Job: the front window of a handheld touchscreen gadget. It shows the lit screen, hides the dark one, and is what fingers touch all day. Number needed: 10,000 a year.

Heights in mm run forward from the plane of the lens's back rim; the centre is that of the frame's opening.

- Frame opening: 44.5 x 39.5 with radius 9.25 at its shelf, widening forward by 8° a side. The frame's crest is at height 1.6, and the lens should stand slightly proud of it.
- Fixing band: 0.2 thick, between rim and shelf.
- Touch film: 40.7 x 33.4, front face at 0.65, bonded with 0.15 of clear adhesive. It senses through about 1 mm of plastic.
- Display glass behind the film: 41.7 x 34.4, front face at 0.3.
- A finger pushes 10 N in the middle.

Acrylic is clear, stiff and cheap to mould. Tinted smoke, it hides the unlit screen, and a hard coat on the front answers its poor scratch resistance.

The film wants about 1 mm over it, but the lens must rise 1.9 mm from its rim to stand 0.3 proud of the frame. A recess 0.8 mm deep in the back settles that and leaves 1.1 mm. Its sides flare at 45°, so the larger display glass also fits in, with 0.2 mm of play.

Treated as a strip, the thin area sees (10 x 33.8 / 4) / (41.1 x 1.1² / 6) = 10 MPa, far below the 70 or so that acrylic stands.

The outline is 44.2 x 39.2 mm, about 0.2 clear of the frame. The front rolls off toward its edge in a soft curve, so a finger slides over the joint. The sides taper 3° to leave the mould.

CAD program (FreeCAD, mm):

```python
"""Lens."""

import math

import FreeCAD as App
import Part
from FreeCAD import Vector

WIDTH, HEIGHT, CORNER = 50, 45, 12
DRAFT = 1.5  # the sides taper by twice this
LENS_INSET = 2.9
LENS_H = 1.9
LENS_EDGE = 1.05
LENS_SLOPE = 62
LENS_CROWN = 5
LENS_BLEND = 0.5
LENS_T, RECESS_SLOPE = 1.1, 45  # over the touch film, which is made to sense through about 1 of plastic
TOUCH_INSET = 0.5
PANEL = (41.7, 34.4, 7)
PANEL_PLAY = 0.2


def outline(inset=0):
    """Width, height and corner radius of the body's outline, set in all round."""
    return WIDTH - 2 * inset, HEIGHT - 2 * inset, CORNER - inset


def grown(size, by):
    """A rounded rectangle's sizes, set out all round."""
    return size[0] + 2 * by, size[1] + 2 * by, size[2] + by


def rounded_rectangle(size, z):
    """The wire of a rounded rectangle, centred on the Z axis at that height."""
    width, height, r = size
    x, y = width / 2, height / 2
    up = Vector(0, 0, 1)
    return Part.Wire([
        Part.makeLine(Vector(x, r - y, z), Vector(x, y - r, z)),
        Part.makeCircle(r, Vector(x - r, y - r, z), up, 0, 90),
        Part.makeLine(Vector(x - r, y, z), Vector(r - x, y, z)),
        Part.makeCircle(r, Vector(r - x, y - r, z), up, 90, 180),
        Part.makeLine(Vector(-x, y - r, z), Vector(-x, r - y, z)),
        Part.makeCircle(r, Vector(r - x, r - y, z), up, 180, 270),
        Part.makeLine(Vector(r - x, -y, z), Vector(x - r, -y, z)),
        Part.makeCircle(r, Vector(x - r, r - y, z), up, 270, 360),
    ])


def edges_at(shape, z):
    """The edges that lie wholly at that height."""
    return [e for e in shape.Edges if all(abs(v.Z - z) < 1e-4 for v in e.Vertexes)]


base = outline(LENS_INSET)
shoulder = grown(base, -LENS_EDGE * math.tan(math.radians(2 * DRAFT)))
top = grown(shoulder, -(LENS_H - LENS_EDGE) * math.tan(math.radians(LENS_SLOPE)))
lens = Part.makeLoft([
    rounded_rectangle(base, 0),
    rounded_rectangle(shoulder, LENS_EDGE),
    rounded_rectangle(top, LENS_H),
], True, True)
lens = lens.makeFillet(LENS_CROWN, edges_at(lens, LENS_H))
lens = lens.makeFillet(LENS_BLEND, edges_at(lens, LENS_EDGE))

# A recess thins it over the touch film
recess_h = LENS_H - LENS_T
recess_top = grown(PANEL, PANEL_PLAY - TOUCH_INSET)
recess_base = grown(recess_top, recess_h * math.tan(math.radians(RECESS_SLOPE)))
recess = Part.makeLoft([
    rounded_rectangle(recess_base, 0),
    rounded_rectangle(recess_top, recess_h),
], True, True)

result = lens.cut(recess)
Part.show(result)
```
